The winding's pins leave a motor through an open notch in the side of its end cap. This part closes the notch and keeps fingers and chips off the pins. Heights are from the motor's axis.

- End cap: side face at 14 mm, 7.8 mm long along the axis. The notch is 7 mm wide and runs its full length. The cap is cast: the 14 and the 7 mm hold on a line 2.4 mm before its rear end, and from there the face and the notch's walls fall away by 1.5 degrees toward both ends, by 0.14 mm at the motor end.
- Pin header and socket below: up to 5.5 mm wide, tops at 12.3 mm.
- Behind the cap, a housing is fitted afterwards. Its wall's underside is at 13.3 mm, over an opening 11 mm wide and 2.2 mm deep, and should keep this part from lifting at that end.
- Nothing may stand more than 1 mm above the side face.
- Bonded in with silicone; no load but handling.
- Up to about 80 C, 36 V.
- 2,000 a year.

The cover must insulate, stay thin and catch under a wall, so it is moulded in PA6.

A plate 8.6 mm wide laps 0.8 mm over each side of the notch where that is narrowest, and 0.66 at the motor end. It is 7.6 mm long, inside the cap's 7.8, and its arched top stands 0.85 mm high at most, and 0.93 above the face where that slopes away, within the 1 mm allowed.

Below it, a skirt 6.8 mm wide and 1.5 deep enters the notch with 0.1 mm a side for adhesive where the notch is narrowest, and 0.24 at the motor end. It is hollow, with walls of 0.7 to 0.8 mm, so there is no thick lump to sink. Its lower edge is 12.5 mm off the axis, 0.2 above the header.

A tongue 6 mm wide and 0.7 thick reaches 1.7 mm past the cap. Its top is at 13.2 mm, so the housing's wall passes over it with 0.1 mm to spare and then holds it down. Its end is chamfered to help the housing on. The cover must be bonded level: pressed down onto the cap's sloping face at the motor end, it would tip by 1.5 degrees and lift the tongue by that 0.1 mm.

The model, in FreeCAD:

```python
"""Lead cover. z = 0 lies on the end cap's side face, 14 mm from the motor's axis, and +Y points to the rear, where its tongue enters the housing."""

import math

import FreeCAD as App
import Part
from FreeCAD import Vector

OUTER_DRAFT = 1.5
LEAD_IN = 0.3
NOTCH_W = 7
HOOD_W, HOOD_L, HOOD_REAR, HOOD_CROWN, HOOD_FRONT = 8.6, 7.6, 0.6, 0.85, 0.75
HOOD_MARK_D, HOOD_MARK = 2.6, 0.1
HOOD_WALL, HOOD_PLUG, HOOD_PLAY = 0.7, 1.5, 0.1
TONGUE_W, TONGUE_L = 6, 1.8  # reaches under the housing's wall


def box_outline(w, l, r, z):
    """A centred rectangle with corner radius r, at a height."""
    x, y = w / 2 - r, l / 2 - r
    corners = [(x, y), (-x, y), (-x, -y), (x, -y)]
    if not r:
        return Part.makePolygon([Vector(cx, cy, z) for cx, cy in corners + corners[:1]])
    arcs = []
    for i, (cx, cy) in enumerate(corners):
        angles = [math.radians(90 * i + a) for a in (0, 45, 90)]
        arcs.append([Vector(cx + r * math.cos(a), cy + r * math.sin(a), z) for a in angles])
    edges = []
    for arc, following in zip(arcs, arcs[1:] + arcs[:1]):
        edges.append(Part.Arc(*arc).toShape())
        edges.append(Part.makeLine(arc[2], following[0]))
    return Part.Wire(edges)


def slope(degrees):
    return math.tan(math.radians(degrees))


def tapered(w, l, r, height, taper):
    """A block from z = 0 to a height, narrowing away from z = 0 by the taper."""
    inset = abs(height) * slope(taper)
    end_r = r - inset if r else 0
    return Part.makeLoft([box_outline(w, l, r, 0), box_outline(w - 2 * inset, l - 2 * inset, end_r, height)], True, True)


half, plug_w, lean = HOOD_L / 2, NOTCH_W - 2 * HOOD_PLAY, slope(OUTER_DRAFT)

cover = tapered(HOOD_W, HOOD_L, 0.4, 1, 5)
front = Vector(-HOOD_W, -half, HOOD_FRONT)
crown = Vector(-HOOD_W, -0.5, HOOD_CROWN)
rear = Vector(-HOOD_W, half, HOOD_REAR)
above = Part.makePolygon([rear, Vector(-HOOD_W, half, 2), Vector(-HOOD_W, -half, 2), front])
profile = Part.Wire([Part.Arc(front, crown, rear).toShape()] + above.Edges)
cover = cover.cut(Part.Face(profile).extrude(Vector(2 * HOOD_W, 0, 0)))
cover = cover.cut(Part.makeCone(HOOD_MARK_D / 2, HOOD_MARK_D / 2 + 0.3, 0.3, Vector(0, 0, HOOD_CROWN - HOOD_MARK)))

plug = tapered(plug_w, HOOD_L, 0, -HOOD_PLUG, OUTER_DRAFT)
cover = cover.fuse(plug).removeSplitter()
pocket = tapered(
    plug_w - 2 * HOOD_WALL - 4 * lean * HOOD_PLUG,
    HOOD_L - 2 * HOOD_WALL - 4 * lean * HOOD_PLUG,
    0.5,
    -HOOD_PLUG,
    -OUTER_DRAFT,
)
cover = cover.cut(pocket)

# the wedge narrows along its y, which is then turned up to z
inset = HOOD_WALL * slope(3)
tongue_front, tongue_rear = half - 0.3, half + TONGUE_L
tongue = Part.makeWedge(
    -TONGUE_W / 2, -HOOD_PLUG, -tongue_rear, -tongue_rear + inset, -TONGUE_W / 2 + inset,
    TONGUE_W / 2, HOOD_WALL - HOOD_PLUG, -tongue_front, -tongue_front - inset, TONGUE_W / 2 - inset,
).rotated(Vector(0, 0, 0), Vector(1, 0, 0), 90)
cover = cover.fuse(tongue).removeSplitter()

tongue_top = HOOD_WALL - HOOD_PLUG
lead_in = Part.makePolygon([
    Vector(-TONGUE_W, tongue_rear + y, tongue_top + z)
    for y, z in [(LEAD_IN, 0), (0, LEAD_IN), (-LEAD_IN, 0), (0, -LEAD_IN), (LEAD_IN, 0)]
])
cover = cover.cut(Part.Face(lead_in).extrude(Vector(2 * TONGUE_W, 0, 0)))

result = cover.removeSplitter()
Part.show(result)
```
